Loose video cables lie on studio floors. Each rear corner of a robot camera base needs a guard that pushes them aside before the wheel reaches them.

Datum: the wheel unit's vertical axis; floor z = 0; angles from straight outwards.

- It mounts on a round cover of 135 mm outer radius, whose lower edge is at z = 25, with M4 threads at ±30° and ±72°, z = 45. Knurled screws with 13 mm heads are supplied.
- The lower edge must be settable by hand from 2 to 20 mm above the floor, and must catch a 6 mm cable.
- Sensor screw heads stand on the cover from z = 89 upwards and must stay clear at every setting.
- Neighbouring straight guards end at ±91°.
- Speed 0.3 m/s; knocks from scenery and feet.
- 80 a year.

A band that slides on the cover needs no bracket of its own. I roll it from 2 mm DC01 to an inner radius of 135 mm, the cover's own outside, so that above z = 25 it is backed by the cover when something knocks it. At the usual setting the lowest 22 mm hang below the cover and have only the band's own curve to stiffen them; a hard kick there may dent it.

Four upright slots, 4.5 mm wide with 20 mm between end centres, let the lower edge stand anywhere from 1 to 21 mm. At the usual 3 mm it meets a 6 mm cable at half its height. The 13 mm heads span the slots easily.

The sensors limit the height. At 65 mm, the band's top reaches z = 86 when fully raised, 3 mm below the screw heads. It covers 170° and ends about 15 mm before each neighbour, so that each guard can be set alone. The slots are laser-cut in the flat, before rolling, and the band is powder coated.

The part in CadQuery (millimetres):

```python
"""Wheel skirt."""

import math
import cadquery as cq

UNC = 9.525  # 3/8-16 UNC, the ISO 1222 camera screw
CLEARANCE = {3: 3.4, 4: 4.5, 5: 5.5, 6: 6.6, 8: 9, 10: 11, UNC: 10.5}


def polar(radius, angle):
    return radius * math.cos(math.radians(angle)), radius * math.sin(math.radians(angle))


LOBE_R = 133
SHEET = 2
SKIRT_Z = 3
SKIRT_H = 65
SKIRT_SPAN = 170
SKIRT_TRAVEL = (-2, 18)
THUMB_Z = 45
THUMB_ANGLES = (-72, -30, 30, 72)


def arc_band(radius, span):
    """The plan of a rolled sheet with that inner radius."""
    outer = radius + SHEET
    return (
        cq.Workplane("XY", origin=(0, 0, SKIRT_Z))
        .moveTo(*polar(outer, -span / 2))
        .threePointArc(polar(outer, 0), polar(outer, span / 2))
        .lineTo(*polar(radius, span / 2))
        .threePointArc(polar(radius, 0), polar(radius, -span / 2))
        .close()
    )


def skirt_slot():
    """Upright slot for a thumb screw, on the skirt at angle 0."""
    travel = SKIRT_TRAVEL[1] - SKIRT_TRAVEL[0]
    return (
        cq.Workplane("YZ", origin=(LOBE_R + SHEET, 0, THUMB_Z - sum(SKIRT_TRAVEL) / 2))
        .slot2D(travel + CLEARANCE[4], CLEARANCE[4], 90)
        .extrude(2 * SHEET, both=True)
    )


def make_wheel_skirt():
    guard = arc_band(LOBE_R + SHEET, SKIRT_SPAN).extrude(SKIRT_H)
    slot = skirt_slot()
    for angle in THUMB_ANGLES:
        guard = guard.cut(slot.rotate((0, 0, 0), (0, 0, 1), angle))
    return guard


result = make_wheel_skirt()
```
